- Turning axis of a camera's yoke, with its cables down the middle.
- Datum: the top face, on which the yoke's steel frame lies; depths below it in mm.
- Frame: M3 screws at radius 13.5, at 0°, 110° and 250°, reaching 6 deep.
- Belt pulley: upper face at 14.7, web 1.5 thick, bore 17.7, same screw pattern from below, reaching 6.5.
- Two bearings, 15 bore, 5 wide: top of the upper at 19.4, bottom of the lower at 35.1. Inner rings are 17.9 across. The lower must slide while a 0.5 wave washer, 0.5 shim and 1 mm circlip preload it from beneath.
- A nylon cable bush, 11 outside, presses into the lower end.
- Passes through a 38 hole in the base.
- A knock puts 9.5 N m on it at the upper bearing.
- Mass matters. 20,000 a year.

Bearing seats and shoulders that must run true call for turning in one chucking. I choose aluminium 6061-T6: about 40 g, against 116 g in steel.

The cable bush sets the bore at 10.8 mm, a press fit, with 0.5 mm chamfers at both ends. That leaves 2.1 mm of wall under the 15 mm seats. The knock gives 9,500 / 242 mm³ = 39 MPa there, well within the alloy.

The upper seat is 15.01 mm and grips its ring; the lower is 14.98 mm, so that the washer can slide the bearing. The circlip groove is cut to 14.3 mm, below the lower bearing, where no bending reaches it. A 17.5 mm shoulder bears on the upper inner ring only and also centres the pulley.

The head is 35 mm across and 14.7 mm deep. Three M3 threads run right through it, and each takes a frame screw from above and a pulley screw from below: 12.5 mm together, so they do not meet.

The model, in CadQuery:

```python
"""Spindle. z points up and the top face, the datum for depths, is at z = 61."""

import math
import cadquery as cq

M3 = 3
SEAT_GRIP, SEAT_SLIP, EASE = 0.01, 0.02, 0.5  # m5 and f6 bearing seats, and the chamfer where cables leave a bore
SPINDLE_BUSH_D = 11
BUSH_GRIP = 0.2
SPINDLE_BORE = SPINDLE_BUSH_D - BUSH_GRIP
WEB_TOP = 7.3
DECK_Z = 39
HUB_TOP = 1.5
HUB_BOTTOM = -12
PAN_BORE = 15
BEARING_W = 5
BEARING_FLANGE = 1.1
UPPER_BEARING_Z, LOWER_BEARING_Z = DECK_Z + HUB_TOP + BEARING_FLANGE, DECK_Z + HUB_BOTTOM - BEARING_FLANGE
SPINDLE_D, SPINDLE_SHOULDER_D, SPINDLE_END, SPINDLE_BOLT_R = 35, 17.5, 22.5, 13.5
WAVE_H, SHIM_T, CIRCLIP_T, GROOVE_D, GROOVE_W = 0.5, 0.5, 1, 14.3, 1.1  # DIN 471 groove
GROOVE_Z = LOWER_BEARING_Z - WAVE_H - SHIM_T - CIRCLIP_T
FRAME_Z = 61


def polar(r, *angles):
    return [(r * math.cos(math.radians(a)), r * math.sin(math.radians(a))) for a in angles]


BOLT_ANGLES = 70, 180, 290  # uneven, so that the belt pulley goes on one way only
SPINDLE_SCREWS = polar(SPINDLE_BOLT_R, *BOLT_ANGLES)


def turned(profile):
    """A solid of revolution from (radius, place along the axis)."""
    return cq.Workplane("XZ").polyline(profile).close().revolve(360, (0, 0), (0, 1))


def ring(outside, inside, z0, z1):
    return turned([(inside / 2, z0), (outside / 2, z0), (outside / 2, z1), (inside / 2, z1)])


def cable_way(d, z0, z1):
    return turned([(0, z0), (d / 2 + EASE, z0), (d / 2, z0 + EASE), (d / 2, z1 - EASE), (d / 2 + EASE, z1), (0, z1)])


shoulder, seat, slide, seat_z = DECK_Z + WEB_TOP, (PAN_BORE + SEAT_GRIP) / 2, (PAN_BORE - SEAT_SLIP) / 2, UPPER_BEARING_Z - BEARING_W
spindle = (
    turned([(0, SPINDLE_END), (slide - 0.3, SPINDLE_END), (slide, SPINDLE_END + 0.3), (slide, seat_z - 1), (seat, seat_z), (seat, UPPER_BEARING_Z),
            (SPINDLE_SHOULDER_D / 2, UPPER_BEARING_Z), (SPINDLE_SHOULDER_D / 2, shoulder), (SPINDLE_D / 2, shoulder), (SPINDLE_D / 2, FRAME_Z), (0, FRAME_Z)])
    .cut(ring(PAN_BORE, GROOVE_D, GROOVE_Z, GROOVE_Z + GROOVE_W))
    .cut(cable_way(SPINDLE_BORE, SPINDLE_END, FRAME_Z))
    .faces(">Z").workplane(origin=(0, 0, FRAME_Z))
    .pushPoints([(-x, y) for x, y in SPINDLE_SCREWS])
    .hole(M3)
)

result = spindle
```
